- Covers three circuit boards on an avionics tray so that a fault on one cannot reach the next. Datum: the middle of the centre board, on the tray's surface; y points aft.
- Boards: 116 mm wide and 76 deep, at x = −120, 0 and 120, their tops 7.6 mm above the tray.
- Leads, 5 mm thick, leave aft at a height of 40. A rubber strip, 352 wide, 48 high and 6 thick, grips them; it stands on the tray from y = 42 to 48 and stays there.
- The cover must lift off with the leads in place.
- M5 threads in the tray at (±179, ±57).
- The tray is 406 wide and ends 70 ahead of the datum; other units start 115 behind it.
- No load but vibration; some damp.
- 2 a year.

Partitions, a lead opening and fixing ears in one thin shell would need several sheet-metal pieces. Two a year do not justify a mould, so I print it in PA12, which also insulates.

The box is 372 × 96 × 56 mm with 2 mm walls. The cavity's four upright corners are rounded to 3 mm inside the box's 5 mm rounding, which keeps 2 mm all round; square ones would thin the wall there to 0.76 mm. Two 2 mm partitions at x = ±60 make a cell for each board and pass with 1 mm to spare beside it.

The aft wall is cut away for 352 × 48 mm from the bottom edge up. The cover therefore drops over the rubber strip and lifts off again with every lead still plugged in. Inside, 54 mm of height leaves room for the leads to turn aft at 40.

At each end, 3 mm ears stand out fore and aft with 5.5 mm holes for the four screws. They reach 65 mm from the middle, within the tray's 70.

The model, in FreeCAD:

```python
"""Board cover. Gives each lacquered board a cell of its own, and lifts off with the leads in place."""

import FreeCAD as App
import Part
from FreeCAD import Vector

CLEAR = {3: 3.4, 4: 4.5, 5: 5.5, 6: 6.6, 8: 9, 12: 13.5, 22: 22.4, 40: 40.5}  # clearance holes
BOARD_XS = (120, 0, -120)
BOARD_COVER = (372, 96, 56)
BOARD_COVER_WALL = 2
BOARD_COVER_SCREWS = (358, 114)
LEAD_SEAL = (352, 48, 6)


def grid(width, length):
    return [(a * width / 2, b * length / 2) for a in (1, -1) for b in (1, -1)]


def block(width, length, height, x=0, y=0):
    """Box standing on z = 0, centred on x, y."""
    return Part.makeBox(width, length, height, Vector(x - width / 2, y - length / 2, 0))


def rounded_block(width, length, height, radius, x=0):
    """Block with its upright edges rounded."""
    box = block(width, length, height, x)
    uprights = [e for e in box.Edges if abs(e.CenterOfMass.z - height / 2) < 1e-6]
    return box.makeFillet(radius, uprights)


cover = rounded_block(*BOARD_COVER, 5)
cover = cover.multiFuse([
    rounded_block(14, BOARD_COVER_SCREWS[1] + 16, 3, 5, x)
    for x in (-BOARD_COVER_SCREWS[0] / 2, BOARD_COVER_SCREWS[0] / 2)
]).removeSplitter()
cover = cover.cut(rounded_block(
    *[size - 2 * BOARD_COVER_WALL for size in BOARD_COVER[:2]],
    BOARD_COVER[2] - BOARD_COVER_WALL,
    5 - BOARD_COVER_WALL,  # keeps the wall even round the corners
))
cover = cover.multiFuse([
    block(BOARD_COVER_WALL, *BOARD_COVER[1:], x)
    for x in (-BOARD_XS[0] / 2, BOARD_XS[0] / 2)
]).removeSplitter()
cover = cover.cut(block(LEAD_SEAL[0], LEAD_SEAL[2], LEAD_SEAL[1], 0, (BOARD_COVER[1] - LEAD_SEAL[2]) / 2))
for x, y in grid(*BOARD_COVER_SCREWS):
    cover = cover.cut(Part.makeCylinder(CLEAR[5] / 2, BOARD_COVER[2], Vector(x, y, 0)))

result = cover.removeSplitter()
Part.show(result)
```
